A welded pot covers the bearing at one end of a mulching rotor, and this is its foot, bolted to the head's 15 mm side plate. The bearing's round flange, 165 mm across, sits on that same plate and must pass through the part. A tube of 177.8 mm outside diameter and 5 mm wall is welded on top, round the bearing's axis. Four M10 screws go into the plate at the corners of a 160 mm square about that axis. A skid's plate has its upper edge 104 mm below the axis. Stumps and stones strike the pot from the side. The need is 120 a year.

Blows on the pot end up in this foot, so it is S355, 6 mm thick, and flat against the side plate. A laser cuts it with all its holes.

The opening is 167.8 mm, the tube's own bore, so the pot is smooth inside and passes the 165 mm bearing flange with 1.4 mm all round. The outside is a square of 196 mm. That leaves a 9 mm ledge beside the tube for the weld, and 6 mm to the skid's plate below.

The screws stand in the corners, where a square has metal to spare: the M10 heads clear the tube by 15 mm, enough for a socket. The corners are rounded to 18 mm about the screws, so they catch less wire and brush. The holes are 11 mm.

CAD program (FreeCAD, mm):

```python
"""Shield flange."""

import FreeCAD as App
import Part
from FreeCAD import Vector

SIDES = (-1, 1)  # either way from the bearing's axis
CLEAR = {3: 3.2, 5: 5.5, 6: 6.6, 8: 9, 10: 11, 12: 13.5, 14: 16, 16: 17.5, 20: 22}  # clearance holes
pot_d = 177.8
pot_wall = 5
shield_size = 196
shield_t = 6
shield_screws = 160


def holes(places, d):
    return [Part.makeCylinder(d / 2, shield_t, Vector(x, y, 0)) for x, y in places]


shield_screw_places = [(a * shield_screws / 2, b * shield_screws / 2) for a in SIDES for b in SIDES]


def make_shield_flange():
    """Flange, wall and lid are welded into the cover that shuts in the rotor's left bearing, sleeve nut and stub."""
    flange = Part.makeBox(shield_size, shield_size, shield_t, Vector(-shield_size / 2, -shield_size / 2, 0))
    corners = [e for e in flange.Edges if e.BoundBox.ZLength > shield_t / 2]
    flange = flange.makeFillet((shield_size - shield_screws) / 2, corners)
    flange = flange.cut(holes([(0, 0)], pot_d - 2 * pot_wall))
    flange = flange.cut(holes(shield_screw_places, CLEAR[10]))
    return flange


result = make_shield_flange()
Part.show(result)
```
